An engine's flywheel carries fan blades. This part turns their air toward cylinder and head, and holds the recoil starter. Datum: crankshaft axis, z forward from the crankcase's front face; points are x/y, y up.

- Flywheel: 110 diameter, blades to z=37.
- Crankcase threads: M6 at 53.5/45, -88/59, -97/-42. The crankcase's face spans x -94…50, y -66…62.
- Ignition coil: x -88…-45, y ±28, to z=29; leads leave forward at -80/0.
- Starter: seats at z=41, outside diameter 124; 4.2 mm tapping screws at 59/27, -63/37, ±46/-46. Its rope pulls 200 N sideways on the axis, 19 mm ahead of the seat.
- Cooling duct behind: opens at z=0, x -80…55, up to y=144.
- Keep clear: inlet flange x -25…13, y 116…139; carburettor bowl x -22…10, y 85…116, from z=21; engine bracket below y=-62.5, z 0…2.5.
- Warm, oily, vibrating. 50,000 a year.

It carries the starter beside a hot engine, so I mould it in PA6 with 30% glass. Everything opens toward the crankcase, and a two-plate mould parted at the rim is enough.

A drum of 120 mm inside leaves 5 mm round the flywheel. Its front wall passes 1.6 mm ahead of the blades, which limits the air that slips back over them. The 92 mm inlet is smaller than the fan, so the wall covers the blades' tips. A box on the left encloses the coil, with a 12 mm hole for its leads.

From the drum a flat duct, 19 mm deep outside, rises to the head. It stays 2 mm behind the carburettor's bowl and is notched round the inlet flange. A 3 mm plate closes the cooling duct's left side.

Four bosses take the starter's screws. The rope's 200 N puts up to about 55 N of shear on each. The three M6 holes are 8.1 mm wide, for steel sleeves that keep bolt load off the plastic.

The crankcase's face ends at x=50, so right of it the drum itself is open behind: a crescent up to 10 mm wide, about 450 mm², where cooling air would escape. A 2 mm plate closes it from behind, held by two 2.9 x 9.5 mm tapping screws in bosses outside the drum, at 62.5/14 and 58.5/-26. It goes on after the shroud, because it reaches in to x=50 and the flywheel, 55 mm in radius, could not pass it. The plate is a piece of its own, so the model below has only its bosses. I ask the lead engineer to add it to the parts list: the same nylon, from x=50 out to 62 mm from the crankshaft's axis, with two ears over the bosses and 3.3 mm holes in them.

A fully round drum would touch the engine bracket at y=-62.5, with nothing left for tolerances. So its outside is flattened there to y=-61.5 at the rim, which gives a gap of 1 mm and leaves 1.5 mm of wall. The flat runs on to the front wall with the drum's 1° draft, because a flat at the rim alone would be an undercut in the mould.

The part in CadQuery (millimetres):

```python
"""Fan shroud. The crankcase's front face, the brief's z=0, lies at z=31 here (FACE_Z)."""

from math import hypot, radians, tan
import cadquery as cq

FACE_Z = 31
SHROUD_BOLTS = [(53.5, 45), (-88, 59), (-97, -42)]
SHROUD_Z = 72
STARTER_SCREWS = [(59, 27), (-63, 37), (46, -46), (-46, -46)]
PLATE_SCREWS = [(62.5, 14), (58.5, -26)]  # for the plate that closes the drum behind, right of the crankcase
SPACER_Z = 48
M6_SLEEVE = (6.4, 8, 3)
DUCT_T = 2.5
DUCT_BOLTS = {1: (52, 62), -1: (-77, 73)}


def slope(angle):
    return tan(radians(angle))


def profile(*corners):
    """A sketch through corners (x, y) or (x, y, radius)."""
    points = [c[:2] for c in corners]
    s = cq.Sketch().polygon(points + points[:1])
    for c in corners:
        if len(c) > 2:
            s = s.reset().vertices(cq.selectors.NearestToPointSelector((c[0], c[1], 0))).fillet(c[2])
    return s.reset()


def rect(x0, x1, y0, y1, r):
    return profile((x0, y0, r), (x1, y0, r), (x1, y1, r), (x0, y1, r))


def prism(sketch, z0, z1, draft=0):
    """A sketch extruded from z0 up to z1, narrowing by the draft."""
    return cq.Workplane("XY", origin=(0, 0, z0)).placeSketch(sketch).extrude(z1 - z0, taper=draft)


def boss(d, z0, z1, at=((0, 0),), draft=0):
    """Round bosses, d across at z0, narrowing by the draft up to z1."""
    return cq.Workplane("XY", origin=(0, 0, z0)).pushPoints(at).circle(d / 2).extrude(z1 - z0, taper=draft)


def shroud_duct(wall=0):
    """It leads the fan's air to the fins of cylinder and head, where the cooling duct takes it over."""
    right = DUCT_BOLTS[1][0] + DUCT_T
    run, rise = right - 46, 4
    shift = wall * (hypot(run, rise) - rise) / run  # keeps the wall even along the slanted side
    return profile(
        (-59 + wall, 20 + wall),
        (46 - wall, 20 + wall),
        (46 - wall, 52 + shift),
        (right - wall, 52 + rise + shift),
        (right - wall, 144 - wall, 4 - wall),
        (17 + wall, 144 - wall, 4 - wall),
        (17 + wall, 114 - wall, 4 + wall),
        (-59 + wall, 114 - wall, 8 - wall),
    )


# outside
body = (
    boss(125, FACE_Z, SHROUD_Z, draft=1)
    .intersect(prism(rect(-66, 66, -61.5, 66, 8), FACE_Z, SHROUD_Z, 1))  # a flat below clears the engine bracket
    .union(prism(rect(-96, 0, -33, 33, 8), FACE_Z, SHROUD_Z, 1))
    .union(prism(rect(-59, 46, 20, 78, 8), FACE_Z, SHROUD_Z, 1))
    .union(prism(shroud_duct(), FACE_Z, SPACER_Z + 2, 1))
)

# flanges and lugs on the face
x, y = SHROUD_BOLTS[0]
lugs = [
    profile((x * 0.8, y * 0.8 - 9), (x, y - 4), (x, y + 4), (x * 0.8, y * 0.8 + 9)),
    profile((-95, 30), (-40, 30), (-30, 112), (-30, 144, 4), (-80, 144, 4), (-80, 66), (-95, 59)),
    profile((-104, -42), (-92, -47), (-76, -30), (-95, -22)),
]
for lug in lugs:
    body = body.union(prism(lug, FACE_Z, FACE_Z + 3))
body = body.union(boss(14, FACE_Z, FACE_Z + 3, SHROUD_BOLTS))
body = body.union(boss(10.6, FACE_Z, SHROUD_Z, STARTER_SCREWS, 1))
body = body.union(boss(7, FACE_Z, FACE_Z + 11, PLATE_SCREWS, 1))

# inside
body = (
    body.cut(boss(120, FACE_Z, SHROUD_Z - 2.4, draft=1))
    .cut(prism(rect(-93.5, 0, -30.5, 30.5, 5.5), FACE_Z, SHROUD_Z - 2.4, 1))
    .cut(prism(rect(-56.5, 43.5, 22.5, 75.5, 5.5), FACE_Z, SHROUD_Z - 2.4, 1))
    .cut(prism(shroud_duct(DUCT_T), FACE_Z, SPACER_Z - 0.4, 1))
)

# holes
screw_hole = cq.Solid.makeCone(
    3.4 / 2, 3.4 / 2 - 14 * slope(0.5), 14, cq.Vector(0, 0, SHROUD_Z), cq.Vector(0, 0, -1)
)
body = (
    body.cut(boss(92, SHROUD_Z - 3, SHROUD_Z))
    .cut(cq.Workplane("XY").pushPoints(STARTER_SCREWS).eachpoint(lambda loc: screw_hole.moved(loc)))
    .cut(boss(6.4, FACE_Z, SHROUD_Z - 16, STARTER_SCREWS, 1))
    .cut(boss(2.4, FACE_Z, FACE_Z + 9, PLATE_SCREWS, 0.5))
    .cut(boss(M6_SLEEVE[1] + 0.1, FACE_Z, FACE_Z + 3, SHROUD_BOLTS))
    .cut(boss(12, SHROUD_Z - 3, SHROUD_Z, [(-80, 0)]))  # ignition leads
)

result = body
```
